Between a welding table's top and its slewing bearing lies a spacer that also collects the welding current, 775 A rms. The datum is the bearing's upper face and axis. The bearing's turning ring has a 545.5 mm bore and eighteen M12 threads, 28 mm deep, on a 585 mm circle; its teeth reach 321 mm radius. Inside it, the screw heads of the bearing's fixed ring reach 261.5 mm radius and stand 0.5 mm above the datum. The table top, 24 mm thick, is welded on 47 mm above the datum. It has six 22 mm slots at 60°, under which the heads of M20 T-bolts must slide (DIN 650). Two carbon brushes press upward at the level of the datum, within 342 to 380 mm radius. A fixed guard stands at 389 mm. The drive can turn it with 6 kN·m, and upright work bends it with about 4 kN·m. The shop needs 60 a year.

One thick steel ring can be spacer, bolt guide and current track. It is flame-cut from 55 mm plate of S235, from 264 to 381 mm radius. Finished, it is 47 mm high, and 50 mm with its spigot; the other 5 mm are left for facing.

The outside follows from the brushes and the guard: 1 mm beyond the brushes, 8 mm inside the guard. The bore clears the fixed ring's screw heads by 2.5 mm. The underside is faced flat, bears on the bearing near its bore and is the brushes' track further out. A 3 mm spigot of 545.4 mm diameter centres it in the bearing.

Six grooves, 37 mm wide and 16 mm deep, lie under the table's slots and leave 31 mm of steel below. They are milled before welding, as the table top then covers them.

Eighteen 13.5 mm holes pass the M12 screws. Six of them are counterbored from below, for the screws that hold the table while the track is faced. Track, spigot and holes are cut only after welding and stress relief, so they stay true.

CAD program (build123d, mm):

```python
"""Table hub. Its underside bears on the slewing ring and, further out, is the track of the earth brushes."""

import math
from build123d import *

DECK_TOP = 80
RING_SEAT = 2
RING_OUTER_BORE = 545.5
RING_H = 56
RING_OUTER_PCD = 585
RING_BOLTS = 18
RING_BOLT_START = 180 / RING_BOLTS
RING_BASE = DECK_TOP - RING_SEAT
RING_TOP = RING_BASE + RING_H
TABLE_T = 24
TABLE_TOP = 205
TABLE_UNDER = TABLE_TOP - TABLE_T
SLOTS = 6
HUB_R, HUB_BORE_R, HUB_SPIGOT, HUB_GROOVE_W, HUB_GROOVE = 381, 264, 3, 37, 16
HUB_H = TABLE_UNDER - RING_TOP
CLEAR = {4: 4.5, 5: 5.5, 6: 6.6, 8: 9, 10: 11, 12: 13.5, 16: 17.5}
UP = (Align.CENTER, Align.CENTER, Align.MIN)
DOWN = (Align.CENTER, Align.CENTER, Align.MAX)
CUT = Mode.SUBTRACT


def polar(r, angle):
    return r * math.cos(math.radians(angle)), r * math.sin(math.radians(angle))


def circle_of(d, count, start=0):
    return [polar(d / 2, start + 360 * k / count) for k in range(count)]


OUTER_RING_SCREWS = circle_of(RING_OUTER_PCD, RING_BOLTS, RING_BOLT_START)


def drill(points, d, top, depth, plane=Plane.XY):
    """Holes in the part that is being built, down from the height top of the plane."""
    with Locations(*[plane.location * Pos(x, y, top) for x, y in points]):
        Cylinder(d / 2, depth, align=DOWN, mode=CUT)


def turned(profile):
    """A half section (radius, z), ready to revolve about z."""
    with BuildSketch(Plane.XZ, mode=Mode.PRIVATE) as half:
        Polygon(*profile, align=None)
    return half.sketch


HUB_SPIGOT_R = RING_OUTER_BORE / 2 - 0.05
HUB_FIXTURE, HUB_SINK_D, HUB_SINK = OUTER_RING_SCREWS[1::3], 20, 13

with BuildPart() as hub:
    revolve(turned([(HUB_BORE_R, -HUB_SPIGOT), (HUB_SPIGOT_R - 1, -HUB_SPIGOT), (HUB_SPIGOT_R, 1 - HUB_SPIGOT), (HUB_SPIGOT_R, 0), (HUB_R, 0), (HUB_R, HUB_H), (HUB_BORE_R, HUB_H)]), Axis.Z)
    with Locations((0, 0, HUB_H)):
        with PolarLocations(HUB_R / 2 + HUB_BORE_R / 2, SLOTS):
            Box(HUB_R - HUB_BORE_R + 10, HUB_GROOVE_W, HUB_GROOVE, align=DOWN, mode=CUT)  # the T-bolts' heads slide in these
    drill(OUTER_RING_SCREWS, CLEAR[12], HUB_H, HUB_H)
    drill(HUB_FIXTURE, HUB_SINK_D, HUB_SINK, HUB_SINK)  # the screws that hold it while its track is faced lie in these
    with Locations(*[(x, y, HUB_SINK) for x, y in HUB_FIXTURE]):
        Cone(HUB_SINK_D / 2, 0, HUB_SINK_D / 2 / math.tan(math.radians(59)), align=UP, mode=CUT)

result = hub.part
```
